Two circuit boards and a supply socket need a carrier at the back of a bench rig, between bench and tabletop. Positions are in mm from a point 50 mm above the bench, midway between the rear legs, seen from the boards' side.

- Legs: M5 threads at (±90, ±30); outer faces 200 apart. The tabletop's underside is 69 above the datum.
- Controller board: 104 x 64, centred at (25, -6), with 3.2 mm holes 4 mm in from its edges.
- Sensor board: 46 x 50, centred at (-55, -17), with the same holes.
- Both boards have soldered pins at the back that must not touch anything.
- Supply socket: 8 mm thread at (-36, 27), entered from behind the rig.
- Plugs are pushed in and pulled out by hand.
- The boards must come off from their own side.
- Three a year, dry indoor air.

Everything here mounts on one plane, so a flat sheet will do. Laser cutting 2 mm 5052-H32 suits three a year, and no bend is needed, because the legs stiffen both ends.

The panel is 196 x 88 mm, with 4 mm corners. It stays 2 mm inside the legs' outer faces on each side, 6 mm above the bench and 25 mm below the tabletop, which leaves gaps for air and leads.

Four 5.5 mm holes meet the legs' M5 threads. Eight 4.2 mm holes, four to a board, are seats for clinch standoffs. These hold the soldered pins clear of the metal and let each board be unscrewed from the front, with no nut behind to hold. The seats are drilled, as the standoffs need a truer hole than the laser leaves. An 8.2 mm hole passes the supply socket's thread.

CAD program (CadQuery, mm):

```python
"""Rear panel."""

import cadquery as cq

PLATE_W = 200
LEG_W = 20
LEG_AT = (PLATE_W - LEG_W) / 2
M5_CLEAR = 5.5
CLINCH_HOLE = 4.2
SHEET_T = 2
PANEL_W = 196
PANEL_H = 88
PANEL_CORNER = 4
PANEL_SCREWS = 60
JACK_AT, JACK_HOLE = (-36, 27), 8.2
BOARD_MARGIN = 4
CONTROLLER_SIZE, CONTROLLER_AT = (104, 64), (25, -6)
SENSOR_SIZE, SENSOR_AT = (46, 50), (-55, -17)


def corners(w, h):
    return [(x * w / 2, y * h / 2) for x, y in ((-1, -1), (1, -1), (1, 1), (-1, 1))]


def board_holes(size):
    return corners(*(s - 2 * BOARD_MARGIN for s in size))


PANEL_HOLES = corners(2 * LEG_AT, PANEL_SCREWS)
STANDOFF_SPOTS = [(at[0] + x, at[1] + y) for size, at in ((CONTROLLER_SIZE, CONTROLLER_AT), (SENSOR_SIZE, SENSOR_AT))
                  for x, y in board_holes(size)]

panel = (
    cq.Workplane("XY")
    .rect(PANEL_W, PANEL_H)
    .extrude(SHEET_T)
    .edges("|Z")
    .fillet(PANEL_CORNER)
)
for spots, d in ((PANEL_HOLES, M5_CLEAR), (STANDOFF_SPOTS, CLINCH_HOLE), ([JACK_AT], JACK_HOLE)):
    panel = panel.cut(cq.Workplane("XY").pushPoints(spots).circle(d / 2).extrude(SHEET_T))

result = panel
```
